The last axis of a welding robot needs a hollow spindle that carries the torch, with a liner and a 15 mm cable through it. The bore must be 45 mm. Heights run up from the tool face.

- 0: insulating disc with a 46.8 mm spigot, 3 mm long; six M4 on a 54 mm circle and a 4 mm dowel midway between two. The liner's foot needs 2 mm above the spigot.
- 8 to 13: lip seal for 65 mm, in a fixed ring that ends at 8.
- 16 to 36: two angular contact bearings, bore 60, clamped by an M60x1 nut 7 mm high.
- 54 to 60.3: mesh with a 14-tooth pinion, module 1, shifted +0.3, at 35.5 mm centres; ratio 57:14.
- 62: housing roof, sealed by a 48x2 O-ring.

Peak torque is 20 N m. A 3 mm key must mark its zero. 500 a year.

The gear decides the steel. At 20 N m the teeth carry 20,000 / 28.5 = 702 N over 6.3 mm of width, and with a form factor near 2.5 the root stress is about 280 MPa. So gear and spindle are one piece of 42CrMo4, turned from hollow bar, hobbed, induction-hardened, and ground at the bearing seat and the seal track. The track is plunge-ground, as the spiral that turning leaves would carry grease past the lip. One piece also leaves no joint that could work loose.

The gear has 57 teeth shifted by -0.3, which keeps the centres at 35.5 mm. Its tips measure 58.4 mm, so bearings and nut pass over them from above. The bearings rest on the 65 mm seal track.

The tool flange is 72 mm across and 7 mm thick, 1 mm clear of the seal's ring. Its M4 threads run on into the 65 mm section behind. A recess, 47 mm across and 5 mm deep, takes spigot and liner foot, and a notch in the rim takes the key.

CAD program (CadQuery, mm):

```python
"""J6 spindle. The origin is on its axis, 136 mm above the tool face, and z runs up.

It is drawn half a turn from its zero, where its notch meets the housing's at -Y.
"""

from math import acos, cos, pi, radians, sin, tan
import cadquery as cq

TIGHT = 0.01
DRILL_POINT = 140
J6_MODULE, J6_TEETH, J6_SHIFT = 1, 57, 0.3
J6_BACKLASH = 0.01
HOUSING_END = -120
J6_BORE, TOOL_D, TOOL_Z, TOOL_CIRCLE = 45, 72, -136, 54
TOOL_PILOT, TOOL_RECESS = 47, 5
NOTCH_D, NOTCH_DEPTH = 3, 7.2
TAP_D, TAP_PITCH, TAP_DEPTH = 4, 0.7, 10
DOWEL_D, DOWEL_DEPTH = 4, 5


def turned(profile):
    """A body of revolution about z, from diameters and heights."""
    return cq.Workplane("XZ").polyline([(d / 2, z) for d, z in profile]).close().revolve()


def blind_hole(d, depth, core, deep):
    """A hole up from the tool face, with the drill's full diameter going on to the depth deep."""
    profile = [(0, -0.3), (d, -0.3), (d, depth), (core, depth), (core, deep), (0, deep + core / 2 / tan(radians(DRILL_POINT / 2)))]
    return turned([(w, TOOL_Z + z) for w, z in profile]).val()


def flank(module, teeth, backlash, shift=0):
    """An involute flank from the root to just past the tip, as radius and angle from the tooth's middle."""
    pitch, angle = module * teeth / 2, radians(20)
    base, root, tip = pitch * cos(angle), pitch + module * (shift - 1.25), pitch + module * (shift + 1.1)
    half = (module * (pi / 2 + 2 * shift * tan(angle)) - backlash) / (2 * pitch) + tan(angle) - angle
    radii = [root + (tip - root) * k / 5 for k in range(6)]
    return [(r, half - tan(a := acos(min(base / r, 1))) + a) for r in radii]


def tooth_gaps(module, teeth, backlash, start, end, shift=0):
    """All that lies outside a spur gear with a tooth on +x."""
    side = flank(module, teeth, backlash, shift)
    root, tip = side[0][0], side[-1][0]
    at = lambda r, a: (r * cos(a), r * sin(a))
    gaps = cq.Workplane("XY", origin=(0, 0, start - 1)).circle(module * (teeth / 2 + 3))
    for middle in (2 * pi * k / teeth for k in range(teeth)):
        up, down = [at(r, middle - a) for r, a in side], [at(r, middle + a) for r, a in side[::-1]]
        gaps = (
            gaps.spline(up)
            .threePointArc(at(tip, middle), down[0])
            .spline(down)
            .threePointArc(at(root, middle + pi / teeth), at(root, middle + 2 * pi / teeth - side[0][1]))
        )
    return gaps.close().extrude(end - start + 2)


SPINDLE_D, RING_GEAR, NUT_Z, NUT_THREAD = 60 + TIGHT, (-82, -75.7), HOUSING_END + 20, (60, 1)
SPINDLE_OUT = [(TOOL_D - 1, TOOL_Z), (TOOL_D, TOOL_Z + 0.5), (TOOL_D, TOOL_Z + 7), (65, TOOL_Z + 7), (65, HOUSING_END - 1), (64, HOUSING_END), (SPINDLE_D, HOUSING_END),
               (SPINDLE_D, NUT_Z - 1), (58.4, NUT_Z - 1), (58.4, NUT_Z + 1.15), (NUT_THREAD[0], NUT_Z + 1.15), (NUT_THREAD[0], -93.3), (59, -92.8),  # thread relief, M60x1
               (53, -92.8), (53, RING_GEAR[0]), (58.4, RING_GEAR[0]), (58.4, RING_GEAR[1]), (48, RING_GEAR[1]), (48, -74.3)]
SPINDLE_IN = [(J6_BORE + 1, -74.3), (J6_BORE, -74.8), (J6_BORE, TOOL_Z + TOOL_RECESS), (TOOL_PILOT, TOOL_Z + TOOL_RECESS), (TOOL_PILOT, TOOL_Z + 0.5), (TOOL_PILOT + 1, TOOL_Z)]

tap = blind_hole(TAP_D, TAP_DEPTH, TAP_D - TAP_PITCH, TAP_DEPTH + 2 * TAP_PITCH)
dowel = blind_hole(DOWEL_D, DOWEL_DEPTH, DOWEL_D - 0.2, DOWEL_DEPTH + 1)

tool_taps = cq.Workplane("XY").polarArray(TOOL_CIRCLE / 2, 0, 360, 6).eachpoint(lambda loc: tap.moved(loc))
tool_dowel = cq.Workplane("XY").polarArray(TOOL_CIRCLE / 2, 30, 360, 1).eachpoint(lambda loc: dowel.moved(loc))
tool_notch = (
    cq.Workplane("XY", origin=(0, 0, TOOL_Z))
    .center(0, TOOL_D / 2 + 1.25)
    .slot2D(3.5 + NOTCH_D, NOTCH_D, 90)
    .extrude(NOTCH_DEPTH)
)

spindle = (
    turned(SPINDLE_OUT + SPINDLE_IN)
    .cut(tooth_gaps(J6_MODULE, J6_TEETH, J6_BACKLASH, *RING_GEAR, -J6_SHIFT))
    .cut(tool_taps)
    .cut(tool_dowel)
    .cut(tool_notch)
)

result = spindle
```
